This is the structural floor of a 46 kg indoor robot; 2,000 are needed a year. From its centre (x across, y rearward, mm), the covers leave 476 x 505.

Four castors sweep 115 mm circles at (±150, ±165). Two wheels, 165 in diameter, fill x = ±(161 to 213) about y = 0 and must drop out downward, with axles and clamps reaching in to x = ±126 within y ±20.

M6 screws pass up at (±65, ±118), (±65, ±212), (±199, ±97), (±118, −96), (±118, −80) and (±144, −88), and into two uprights at (±229, 41) and (±229, 79), which press down with 100 N each. Pins of 4 mm sit at (±112, −88) and (±155, −88). Screws from one side only hold M6 stops at (±140, 46), M5 feet at (±30, ±95) and (±90, ±95), and M4 parts at (±70, ±45), (±227, 0) and (±227, ±100).

Everything bolts to one flat level, so a single laser-cut sheet does the job. I choose 5052-H32 aluminium, 5 mm thick, which also gives the one-sided screws a tapped hole without nuts. The outline is 472 x 500 with bowed ends and 90 mm corners, inside the covers.

The castor wells are 124 mm, about 4 mm clear of the sweep all round. They leave only some 6 mm of rim at the corners. Each wheel slot is 58 x 169, which lets the tyre drop with 2 mm at each end, and a 56 mm wide notch toward the middle passes axle and clamp.

The uprights stand on the 20 mm strip outside each slot. Taken as a simple beam over 169 mm, 100 N at y = 60 gives 2.1 N·m. Across a screw hole 13.4 mm of width remains, so the stress is about 38 MPa, well below yield.

The part in CadQuery (millimetres):

```python
"""Bottom plate."""

import math
import cadquery as cq

BOW_R = 750  # front and back of the base, seen from above
SIDE_TAB_Y = (-100, 0, 100)
SIDE_SCREW_X = 227
ARCH_Y = 60
PLATE_T = 5
PLATE_PLAN = (236, 250, 90)
WHEEL_SLOT_X0, WHEEL_SLOT_X1, WHEEL_SLOT_L, AXLE_NOTCH_X, AXLE_NOTCH_L = 158, 216, 169, 124, 56  # a motor drops out through them
CASTOR_X, CASTOR_Y, CASTOR_WELL_D = 150, 165, 124
BRIDGE_POST_X = 65
BRIDGE_POST_Y = 47
DECK_POST_X = 199
DECK_POST_Y = 97
BULKHEAD_FOOT_X = (-90, -30, 30, 90)
BULKHEAD_FOOT_Y = 95
BAY_SCREWS = [(x, y) for x in (-70, 70) for y in (-45, 45)]
LINK_X = 140
PIVOT_Y = -88
TAIL_Y = 46
BLOCK_HOLES = [(-22, -8), (-22, 8), (4, 0)]
BLOCK_PINS = [(-28, 0), (15, 0)]
PIN_D = 4
CORE_X = 217
CORE_SLOT_Y = 19
CORE_PORT_X = 12
CLEAR = {2.5: 2.9, 3: 3.4, 4: 4.5, 5: 5.5, 6: 6.6}
SIDES = (-1, 1)


def plan(half, nose, corner):
    """The base seen from above: straight sides, bowed ends, round corners."""
    x = half - corner
    lean = math.asin(x / (BOW_R - corner))
    y = nose - BOW_R + (BOW_R - corner) * math.cos(lean)
    bow = (x + corner * math.sin(lean), y + corner * math.cos(lean))
    return (
        cq.Workplane("XY")
        .moveTo(half, -y)
        .lineTo(half, y)
        .tangentArcPoint(bow, relative=False)
        .threePointArc((0, nose), (-bow[0], bow[1]))
        .tangentArcPoint((-half, y), relative=False)
        .lineTo(-half, -y)
        .tangentArcPoint((-bow[0], -bow[1]), relative=False)
        .threePointArc((0, -nose), (bow[0], -bow[1]))
        .tangentArcPoint((half, -y), relative=False)
        .close()
    )


def four(x, y):
    return [(u * x, v * y) for u in SIDES for v in SIDES]


BRIDGE_POSTS = [(x, way * CASTOR_Y + y) for way in SIDES for x, y in four(BRIDGE_POST_X, BRIDGE_POST_Y)]
CORE_SCREWS = [(x, ARCH_Y + y) for x, y in four(CORE_X + CORE_PORT_X, CORE_SLOT_Y)]
BLOCK_SCREWS = [(s * (LINK_X + x), PIVOT_Y + y) for s in SIDES for x, y in BLOCK_HOLES]
PIN_HOLES = [(s * (LINK_X + x), PIVOT_Y + y) for s in SIDES for x, y in BLOCK_PINS]
BULKHEAD_FEET = [(x, way * BULKHEAD_FOOT_Y) for way in SIDES for x in BULKHEAD_FOOT_X]
SIDE_SCREWS = [(s * SIDE_SCREW_X, y) for s in SIDES for y in SIDE_TAB_Y]
TAIL_STOPS = [(s * LINK_X, TAIL_Y) for s in SIDES]


def mirrored(*corners):
    """The corners of the half behind the mid-plane, and their mirror images."""
    return [*corners, *[(x, -y) for x, y in reversed(corners)]]


notch, slot = AXLE_NOTCH_L / 2, WHEEL_SLOT_L / 2
wheel_slot = (
    cq.Workplane("XY")
    .polyline(mirrored((AXLE_NOTCH_X, notch), (WHEEL_SLOT_X0, notch), (WHEEL_SLOT_X0, slot), (WHEEL_SLOT_X1, slot)))
    .close()
    .extrude(PLATE_T)
)
wheel_slot = wheel_slot.edges("|Z").filter(lambda e: abs(e.Center().y) < slot - 1).fillet(3)
wheel_slot = wheel_slot.edges("|Z").filter(lambda e: abs(e.Center().y) > slot - 1).fillet(6)

plate = (
    plan(*PLATE_PLAN)
    .extrude(PLATE_T)
    .cut(wheel_slot)
    .cut(wheel_slot.rotate((0, 0, 0), (0, 0, 1), 180))
)

bolts = [*BRIDGE_POSTS, *four(DECK_POST_X, DECK_POST_Y), *CORE_SCREWS, *BLOCK_SCREWS]
for d, places in (
    (CASTOR_WELL_D, four(CASTOR_X, CASTOR_Y)),
    (CLEAR[6], bolts),
    (6, TAIL_STOPS),
    (5, BULKHEAD_FEET),
    (4, [*BAY_SCREWS, *SIDE_SCREWS]),
    (PIN_D, PIN_HOLES),
):
    plate = plate.cut(cq.Workplane("XY").pushPoints(places).circle(d / 2).extrude(PLATE_T))

result = plate
```
